- Motor-side half of a flat gearbox for a robot wheel. It also leads the motor's heat away.
- Datum: output axis (0, 0); z = 0 is the motor's mounting face, z toward the wheel.
- Motor at (-30.5, 0): neck 7.4 across, 1.8 high; M2.5 x 4 button screws from inside at (-24.4, 7.3) and (-36.6, -7.3), into 2 mm of thread.
- Output bush 9.03 x 5, starting at z = -1.7; the shaft in it, 5.96 across, ends at z = -2.5.
- Gear pins, 2.02 across: (-20.11, -6.00) from z = 0, gear thrust at 2.1; (-12.88, 4.81) from z = 1.5, thrust at 4.0.
- Cover: 64.4 x 38, corners R11, centred on (-18.5, 0). Its skirt ends at z = 7.15, opening 62.9 x 36.5; inside it lands at z = 9.
- Screws about that centre: M2.5 on 31 x 29.5, tips at z = 3.85; M3 on 50 x 26.5, tips at z = 1.5.
- Last gear mesh: 95 N.
- Greased; 30,000 a year, clamped once for machining.

The case has to hold four axes true to each other, carry threads and conduct heat, all in thin walls. Zinc die casting does this, where a nylon moulding would trap the heat.

The floor is 1.5 mm and the wall 1.8 to 1.9, thinning to about 0.8 in the tongue. Outer faces have 1.5° of draft and inner ones 2.5°. A tongue 2 mm high enters the cover's skirt, so that grease meets a step.

One clamping means that every seat, thrust face and thread is cut from inside. The bush therefore goes in from that side, against a 0.8 mm lip at the outer end of its boss. Bosses rise to each pin's thrust height, which gives the pins 2.1 and 2.5 mm of seat where the floor alone has 1.5. The seats are 2.00 for a 0.02 press.

The screw posts are merged into the wall for stiffness and metal flow. The M3 screws engage 7.5 mm and the M2.5 ones about 5.

The part in FreeCAD (millimetres):

```python
"""Case."""

import FreeCAD as App
import Part
from FreeCAD import Vector
from math import acos, asin, atan2, cos, degrees, dist, radians, sin, tan

MOTOR_X = -30.5
CASE_X = -18.5
LEAD_IN, SMALL_LEAD_IN = 0.3, 0.2
MODULE = 0.5
PINION_TEETH, WHEEL_TEETH = (12, 12, 11), (36, 40, 44)
WHEEL_Z = (2.2, 4.4, 7.1)
CLUSTER_H = 5.8
PIN_SEAT_D = 2
FIRST_PIN_ANGLE = -30
SPACER_T = 0.3
FLOAT = 0.1
CASE_L = 64.4
CASE_W = 38
CASE_R = 11
SEAM_Z = 7
EDGE_R = 0.5
OUTER_DRAFT, INNER_DRAFT, BOSS_DRAFT = 1.5, 2.5, 4
FLOOR, WALL, ROOT_R = 1.5, 1.7, 0.4
STEP_Z = 9
STEP_IN = 0.9
MOUNT_X = 50
MOUNT_Y = 26.5
MOUNT_THREAD = 3
MOUNT_LEAD_IN = 0.1
MOUNT_POST_D = 5.6
POST_BLEND_R = 1.2
CLOSE_X = 31
CLOSE_Y = 29.5
CLOSE_POST_D = 5
CLOSE_TAP_DEPTH = 5.9
CLOSE_DRILL_DEPTH = 6.7
SMALL_THREAD = 2.5
SMALL_TAP_DRILL = 2.05
SMALL_CLEAR = 2.7
BOSS_D, REAR_BOSS_H, SHAFT_CLEAR = 12, 2.5, 6.2
LIP_T = 0.8  # the shoulder that a bush is pressed against
NECK_SEAT_D, NECK_LEAD_IN = 7.5, 0.4
MOTOR_SCREW_R = 9.5
MOTOR_SCREW_ANGLE = 50
MOTOR_PAD_D, MOTOR_PAD_Z = 5.4, 2
PIN_BOSS_D = 4.6
PIN_HOLE_FLOOR = 1
BUSH_SEAT_D = 9
BUSH_L = 5
CENTRES = [MODULE * (p + w) / 2 for p, w in zip(PINION_TEETH, WHEEL_TEETH)]
REAR_BUSH_Z = LIP_T - REAR_BOSS_H
SPACER_Z = (WHEEL_Z[0] + CLUSTER_H, WHEEL_Z[1] - FLOAT - SPACER_T)
CASE_PIN_BOSS_Z = (WHEEL_Z[0] - FLOAT, SPACER_Z[1])


def polar(r, angle, centre=(0, 0)):
    return centre[0] + r * cos(radians(angle)), centre[1] + r * sin(radians(angle))


def bearing(a, b):
    return degrees(atan2(b[1] - a[1], b[0] - a[0]))


def corners(span_x, span_y):
    """Four places about the middle of the case."""
    return [(CASE_X + i * span_x / 2, j * span_y / 2) for i, j in ((1, 1), (-1, 1), (-1, -1), (1, -1))]


def shaft_places():
    """Motor, first pin, second pin and output shaft, each at its centre distance from the last."""
    motor, output = (MOTOR_X, 0), (0, 0)
    first = polar(CENTRES[0], FIRST_PIN_ANGLE, motor)
    span = dist(first, output)
    swing = degrees(acos((span**2 + CENTRES[2] ** 2 - CENTRES[1] ** 2) / (2 * span * CENTRES[2])))
    return [motor, first, polar(CENTRES[2], bearing(output, first) - swing), output]


SHAFTS = shaft_places()
PINS = SHAFTS[1:3]
MOUNT_HOLES = corners(MOUNT_X, MOUNT_Y)
CLOSE_HOLES = corners(CLOSE_X, CLOSE_Y)
MOTOR_HOLES = [polar(MOTOR_SCREW_R, a + MOTOR_SCREW_ANGLE, SHAFTS[0]) for a in (0, 180)]
ARC_CENTRES = corners(CASE_L - 2 * CASE_R, CASE_W - 2 * CASE_R)


def edges_at(part, z):
    return [
        e
        for e in part.Edges
        if all(abs(v.Z - z) < 1e-4 for v in e.Vertexes) and abs(e.CenterOfMass.z - z) < 1e-4
    ]


def placed(shape, place):
    return shape.translated(Vector(place[0], place[1], 0))


def turned(points):
    """A solid of revolution about Z from (radius, height) corners."""
    profile = [Vector(r, 0, z) for r, z in points]
    face = Part.Face(Part.makePolygon(profile + profile[:1]))
    return face.revolve(Vector(0, 0, 0), Vector(0, 0, 1), 360)


def hole(d, top, bottom, top_lead=0, bottom_lead=0):
    """The room of a hole along Z, with a 45 degree lead-in at either mouth."""
    upper = [(d / 2, top - top_lead), (d / 2 + top_lead, top)] if top_lead else [(d / 2, top)]
    lower = [(d / 2 + bottom_lead, bottom), (d / 2, bottom + bottom_lead)] if bottom_lead else [(d / 2, bottom)]
    return turned([(0, bottom), *lower, *upper, (0, top)])


def drafted(section, inset, start, end, angle):
    """The section drawn from height start to end; it narrows on the way by the angle."""
    narrowed = inset + abs(end - start) * tan(radians(angle))
    return Part.makeLoft([section(inset, start), section(narrowed, end)], True, True)


def post(d, crown, foot):
    """A drafted boss, d across at its crown."""
    return turned([(0, foot), (d / 2 + abs(crown - foot) * tan(radians(BOSS_DRAFT)), foot), (d / 2, crown), (0, crown)])


def joined(arcs, z):
    """A closed wire at height z through (centre, radius, start, end) arcs, with lines across the gaps."""
    paths = [
        [Vector(*polar(r, a, centre), z) for a in (start, (start + end) / 2, end)]
        for centre, r, start, end in arcs
    ]
    edges = []
    for path, following in zip(paths, paths[1:] + paths[:1]):
        edges.append(Part.Arc(*path).toShape())
        if path[-1].distanceToPoint(following[0]) > 1e-6:
            edges.append(Part.makeLine(path[-1], following[0]))
    return Part.Wire(edges)


def case_outline(inset, z):
    return joined([(c, CASE_R - inset, 90 * i, 90 * i + 90) for i, c in enumerate(ARC_CENTRES)], z)


def tied_post(place, d, out, reach, turn, inset):
    """The arcs round a screw post and its two blends into the wall, which lies in direction out."""
    before, after = [polar(d / 2 + POST_BLEND_R, out + a, polar(reach, out, place)) for a in (-90, 90)]
    return [
        (before, POST_BLEND_R - inset, out - turn, out + 90),
        (place, d / 2 + inset, out - 90, out - 270),
        (after, POST_BLEND_R - inset, out - 90, out + turn),
    ]


def gear_room(inset, z):
    """The inside of both halves at their joint; the screw posts are tied to the wall."""
    wall_r = CASE_R - WALL
    blend_r = wall_r - POST_BLEND_R
    turn = degrees(asin((MOUNT_POST_D / 2 + POST_BLEND_R) / blend_r))
    arcs = []
    for i, (arc_centre, mount, close) in enumerate(zip(ARC_CENTRES, MOUNT_HOLES, CLOSE_HOLES)):
        out = bearing(arc_centre, mount) % 360
        reach = blend_r * cos(radians(turn)) - dist(arc_centre, mount)
        corner = [
            (arc_centre, wall_r - inset, 90 * i, out - turn),
            *tied_post(mount, MOUNT_POST_D, out, reach, turn, inset),
            (arc_centre, wall_r - inset, out + turn, 90 * i + 90),
        ]
        reach = CASE_W / 2 - WALL - POST_BLEND_R - abs(close[1])
        side = tied_post(close, CLOSE_POST_D, 90 if close[1] > 0 else 270, reach, 0, inset)
        arcs += side + corner if i % 2 else corner + side
    return joined(arcs, z)


def boss_root(part, z):
    """The circle in which a boss meets the face at that height."""
    return next(e for e in edges_at(part, z) if e.isClosed())


def case_blank():
    """The motor-side half before its holes."""
    case = drafted(case_outline, 0, SEAM_Z, 0, OUTER_DRAFT)
    case = case.makeFillet(EDGE_R, edges_at(case, 0))
    step = drafted(case_outline, STEP_IN, SEAM_Z, STEP_Z, OUTER_DRAFT)
    step = step.makeChamfer(SMALL_LEAD_IN, edges_at(step, STEP_Z))
    case = case.fuse(step).removeSplitter()
    case = case.cut(drafted(gear_room, 0, STEP_Z, FLOOR, INNER_DRAFT))
    bosses = [post(BOSS_D, REAR_BUSH_Z + BUSH_L, FLOOR)]
    for place in MOTOR_HOLES:
        bosses.append(placed(post(MOTOR_PAD_D, MOTOR_PAD_Z, FLOOR), place))
    for place, crown in zip(PINS, CASE_PIN_BOSS_Z):
        bosses.append(placed(post(PIN_BOSS_D, crown, FLOOR), place))
    case = case.multiFuse(bosses).removeSplitter()
    case = case.makeFillet(ROOT_R, edges_at(case, FLOOR))
    case = case.fuse(post(BOSS_D, -REAR_BOSS_H, 0)).removeSplitter()
    return case.makeFillet(LEAD_IN, edges_at(case, -REAR_BOSS_H) + [boss_root(case, 0)])


holes = [
    hole(BUSH_SEAT_D, REAR_BUSH_Z + BUSH_L, REAR_BUSH_Z, LEAD_IN),
    hole(SHAFT_CLEAR, REAR_BUSH_Z, -REAR_BOSS_H),
    placed(hole(NECK_SEAT_D, FLOOR, 0, bottom_lead=NECK_LEAD_IN), SHAFTS[0]),
]
for place in MOTOR_HOLES:
    holes.append(placed(hole(SMALL_CLEAR, MOTOR_PAD_Z, 0), place))
for place, crown, floor in zip(PINS, CASE_PIN_BOSS_Z, (0, PIN_HOLE_FLOOR)):
    holes.append(placed(hole(PIN_SEAT_D, crown, floor, SMALL_LEAD_IN), place))
for place in MOUNT_HOLES:
    holes.append(placed(hole(MOUNT_THREAD, STEP_Z, 0, bottom_lead=MOUNT_LEAD_IN), place))
for place in CLOSE_HOLES:
    holes.append(placed(hole(SMALL_THREAD, STEP_Z, STEP_Z - CLOSE_TAP_DEPTH), place))
    holes.append(placed(hole(SMALL_TAP_DRILL, STEP_Z, STEP_Z - CLOSE_DRILL_DEPTH), place))

case = case_blank()
for room in holes:
    case = case.cut(room)

result = case.removeSplitter()
Part.show(result)
```
